A robot's base has a service hatch that is opened now and then to change a battery. Design the seal under it.

1. The window in the casting is 150 × 90 mm with 14 mm corners. It is in an upright wall, with its long side level.
2. Round it runs a rebate, 164 × 104 mm with 21 mm corners and 2 mm deep.
3. The hatch is a stiff flat plate. It bears on the casting outside the rebate, and four M6 screws at ±88 and ±58 mm from the centre hold it.
4. The seal must keep out water jets (IP65) and recover after the hatch has been off.
5. It mustn't hang into the window, where a circuit board passes.

We need 600 a year.

Because the hatch bears on metal, the seal has to fill a fixed 2 mm gap. Soft closed-cell foam suits that: 3 mm sheet is squeezed by a third, which takes little force from four widely spaced screws.

The frame is 163 × 103 mm outside, 0.5 mm clear of the rebate's wall, so it drops in without being stretched. Its opening is 151 × 91 mm, which keeps it 0.5 mm back from the window's edge. That leaves a band 6 mm wide all round.

Laid in loose, the frame misses point 5. In the upright wall it settles by its 0.5 mm of play, which brings its top band down level with the window's edge; with the hatch off, the soft foam then sags into the window or falls out. So the foam is bought with a self-adhesive back, and the frame is stuck to the rebate's floor, 0.5 mm clear all round. The floor is wiped free of oil first, so that the adhesive holds.

The screws lie outside the frame, so it needs no holes and no water can follow a thread inward. The corners follow those of the rebate, at 20.5 mm outside and 14.5 inside, and keep the band's width even.

A steel-rule die cuts the whole outline in one stroke and costs little.

The model, in CadQuery:

```python
"""Hatch gasket."""

import cadquery as cq

WINDOW_CORNER = 14
GASKET, LEDGE = 3, 7  # foam, squeezed by a third: it lies in a rebate inside the screws, and the cover bears on the casting
HATCH_WINDOW = (150, 90)

rebate_length = HATCH_WINDOW[0] + 2 * LEDGE
rebate_width = HATCH_WINDOW[1] + 2 * LEDGE
rebate_corner = WINDOW_CORNER + LEDGE
wide = LEDGE - 1
thickness = GASKET  # the face at z = 0 is self-adhesive, and sticks to the rebate's floor
play = 0.5


def rounded_plate(inset):
    return (
        cq.Workplane("XY")
        .rect(rebate_length - 2 * inset, rebate_width - 2 * inset)
        .extrude(thickness)
        .edges("|Z")
        .fillet(rebate_corner - inset)
    )


result = rounded_plate(play).cut(rounded_plate(play + wide))
```
